Design the propeller that turns counter-clockwise, seen from above, on a ducted quadcopter. It hangs below its motor and pushes air down.

The motor's seat is a flat face 10.4 mm across; call it z 0, with z up. A 1.5 mm stub projects 3.7 mm down from its centre. Two M2 threads, 5 mm apart and 3 mm deep, take screws 8 mm long from below. Outside the seat the 26 mm bell stands 0.7 mm or more above z 0.

The duct's bore is 95 mm, and we want about 2.5 mm of air at the tips. In hover a rotor gives about 2 N; the peak is 9 N at 0.08 N m and some 40,000 rpm. Blades touch dust and twigs. Our moulds fill no wall under 1 mm in hard plastics, though an edge may be bevelled thinner. Count on 12,000 a year, plus spares.

Blades that strike twigs should bend before they break, so the material is polycarbonate, injection moulded through the hub. Three blades reach a diameter of 90 mm, which leaves the 2.5 mm asked for in the duct.

Their angle falls from 24° near the hub to 14° at the tip, and the chord is widest, 14.8 mm, at a radius of 21 mm. Thickness, measured upright, goes from 3.4 mm at the root to 1.15 mm at the tip. Behind its crest each blade thins only to 1.15 mm, also upright, then is bevelled to 0.3 mm over the last millimetre. That blunt edge costs an estimated 6% in torque. Square to the sloping blade, 1 mm upright would be only 1 × cos 24° = 0.91 mm near the hub, and 0.87 mm with the camber's slope, which is less than the mould fills; 1.15 mm leaves 1.15 × 0.87 = 1.00 mm.

The roots start 2.9 mm below the seat, so the hub bears on the motor with its whole flat face. The hub is 5.5 mm high, which leaves 2.5 mm of screw in the thread. At peak torque each screw carries 0.08 / 0.005 = 16 N.

Between the stub's hole and each screw hole the hub has only 2.5 - 1.05 - 0.77 = 0.68 mm, which is also less than the 1 mm the mould fills. The stub's hole is therefore left out of the mould and drilled afterwards, 1.54 mm wide, in a jig that locates on the screw holes.

CAD program (CadQuery, mm):

```python
"""Propeller ccw."""

import math
import cadquery as cq

SIDES = (1, -1)
HUB_D = 10.4
HUB_H = 5.5
PROP_PCD = 5
PROP_STUB = 1.5
PROP_HOLE = 2.1
BLADE = [(3.4, 3.9, 3.9, 24, 3.4), (11, 5.6, 5.9, 24, 2.1), (21, 7.6, 7.2, 21, 1.4), (32, 7.9, 6.4, 18, 1.2), (40, 6.4, 5.9, 16, 1.15), (44.7, 4, 5, 14, 1.15)]
BLADE_Z, BLADE_RAKE, BLADE_CAMBER = -2.9, 0.6, 0.03  # the blades rise from roots that lie under the hub's seat, so that it bears flat on the bell
BLADE_WALL, BLADE_BEVEL, BLADE_TAIL = 1.15, 1, 0.3  # behind its crest a blade thins to this wall, measured along z (1 square to the blade where it is steepest), and only then is bevelled to its trailing edge
CREST = 0.3
AEROFOIL = [(0.025, 0.44), (0.1, 0.78), (CREST, 1), (0.5, 0.88), (0.75, 0.53), (1, 0)]  # NACA four-digit: share of the way from the round nose to the bevel, share of the thickness


def polar(angle, radius, centre=(0, 0)):
    return centre[0] + radius * math.cos(math.radians(angle)), centre[1] + radius * math.sin(math.radians(angle))


def blade_points(section, share, lift=0):
    """A point of a blade's section: share 1 at the leading edge, -1 at the trailing one; lift above the camber line."""
    radius, ahead, behind, angle, _ = section
    y, z = polar(angle, (ahead - behind) / 2 + share * (ahead + behind) / 2)
    return radius, y, BLADE_Z + radius * math.tan(math.radians(BLADE_RAKE)) + z + BLADE_CAMBER * (ahead + behind) * (1 - share * share) + lift


def aerofoil(section):
    """A blade's section as (y, z), from the bevel over the back, round the nose and along the belly."""
    _, ahead, behind, _, thick = section
    reach = 2 - 2 * BLADE_BEVEL / (ahead + behind)
    back, belly = ([blade_points(section, 1 - reach * aft, way * (share * thick + (1 - share) * BLADE_WALL * (aft > CREST)) / 2)[1:] for aft, share in AEROFOIL] for way in SIDES)
    return [*back[::-1], blade_points(section, 1)[1:], *belly]


def propeller_blank():
    """The propeller as it leaves the mould, without the stub's hole."""
    steps = [math.sqrt(aft) for aft, _ in AEROFOIL]
    wires = []
    for section in BLADE:
        tail = [blade_points(section, -1, -way * BLADE_TAIL / 2)[1:] for way in SIDES]
        wires.append(
            cq.Workplane("YZ", origin=(section[0], 0, 0))
            .spline(aerofoil(section), parameters=[*[-s for s in steps[::-1]], 0, *steps])
            .lineTo(*tail[0])
            .lineTo(*tail[1])
            .close()
            .val()
        )
    blade = cq.Workplane(obj=cq.Solid.makeLoft(wires))
    propeller = (
        cq.Workplane("XZ")
        .polyline([(0, 0), (HUB_D / 2 - 0.06, 0), (HUB_D / 2, -HUB_H), (0, -HUB_H)])
        .close()
        .revolve(360, (0, 0, 0), (0, 1, 0))
    )
    for angle in (0, 120, 240):
        propeller = propeller.union(blade.rotate((0, 0, 0), (0, 0, 1), angle))
    return (
        propeller.copyWorkplane(cq.Workplane("XY"))
        .pushPoints([(side * PROP_PCD / 2, 0) for side in SIDES])
        .hole(PROP_HOLE)
    )


def make_propeller_ccw():
    return (
        propeller_blank()
        .pushPoints([(0, 0)])
        .hole(PROP_STUB + 0.04)  # takes the motor's stub; drilled in a jig that locates on the screw holes
    )


result = make_propeller_ccw()
```
